- It carries the bearings of a rubber track's sprocket hub outside a robot's hull, so that the belt's pull stays off the reducer.
- Datum: the hull's outer face, on the hub's axis, measured outward.
- The reducer's 80 mm pilot stands 2 mm proud of the hull. Four M8 screws on a 100 circle pass into the reducer.
- Two bearings 40 × 68 × 15 and the spacer between them fill 3 to 69 mm. The reducer's shaft alone locates the hub, so the outer rings need 1 mm free at each end.
- A shaft seal 48 × 62 × 8 keeps out wet cement paste.
- The hub's flange, 116 across, turns from 86 mm outward.
- Belt pull: 3.5 kN at 112 mm.
- 200 a year.

Everything here is round about one axis, and both bearings must line up with the reducer. The housing is turned from aluminium bar, with pilot and bearing seats bored in one chucking.

The bore is 68.02 mm, slightly loose, because the outer rings stand still. It ends at a lip 70 mm from the hull. With the pilot's end at 2 mm, that gives the 66 mm bearing set the 1 mm it needs at each end. The lip's 62 mm bore holds the seal.

The body is 82 mm across and 82 mm long, which leaves 4 mm to the turning flange. Where it meets its own flange, 10 mm from the hull, the belt bends it with 3.5 × 102 = 357 N m. The section of 82 / 68 mm bears 12.5 MPa. The flange is 120 mm across and 10 mm thick, and its four holes are 9 mm.

CAD program (CadQuery, mm):

```python
"""Drive housing."""

import math
import cadquery as cq

CLEAR = {3: 3.4, 4: 4.5, 5: 5.5, 6: 6.6, 8: 9, 10: 11, 12: 13.5}
LEAD = 0.5
SEAT_FIT = 0.02  # on metal seats, a bearing's turning ring is so much tight and its standing ring so much loose
HULL_T = 4
B6008 = (40, 68, 15)
HUB_SEAL = (48, 62, 8)
HOUSING_D, HOUSING_L, HOUSING_FLANGE, HOUSING_FLANGE_T, HOUSING_LIP = 82, 82, 120, 10, 12
SMALL_GEAR = (90, 80, 6, 100, 25, 40, 8, 3)  # flange, pilot, pilot length, bolt circle, shaft, shaft length, DIN 6885 key width, key height over the shaft


def chamfered(profile):
    """The corners of a profile; a third number breaks that corner by so much."""
    out = []
    for before, (r, z, *c), after in zip([profile[-1], *profile], profile, [*profile[1:], profile[0]]):
        for other in (before, after) if c else ():
            far = math.dist((r, z), other[:2])
            out.append((r + (other[0] - r) * c[0] / far, z + (other[1] - z) * c[0] / far))
        out += [] if c else [(r, z)]
    return out


PILOT_PROUD = SMALL_GEAR[2] - HULL_T
OUTER_SEAT = HOUSING_L - HOUSING_LIP
HOUSING_BORE = (B6008[1] + SEAT_FIT) / 2
DRIVE_HOUSING = [(HOUSING_BORE, PILOT_PROUD + 0.2, LEAD), (SMALL_GEAR[1] / 2 + 0.03, PILOT_PROUD + 0.2), (SMALL_GEAR[1] / 2 + 0.03, 0, LEAD), (HOUSING_FLANGE / 2, 0, LEAD),
                 (HOUSING_FLANGE / 2, HOUSING_FLANGE_T, LEAD), (HOUSING_D / 2, HOUSING_FLANGE_T), (HOUSING_D / 2, HOUSING_L, 1), (HUB_SEAL[1] / 2, HOUSING_L, LEAD), (HUB_SEAL[1] / 2, OUTER_SEAT),
                 (HOUSING_BORE, OUTER_SEAT)]


def make_drive_housing():
    return (
        cq.Workplane("XZ")
        .polyline(chamfered(DRIVE_HOUSING))
        .close()
        .revolve(360, (0, 0), (0, 1))
        .copyWorkplane(cq.Workplane("XY"))
        .polarArray(SMALL_GEAR[3] / 2, 45, 360, 4)
        .circle(CLEAR[8] / 2)
        .cutBlind(HOUSING_FLANGE_T)
    )


result = make_drive_housing()
```
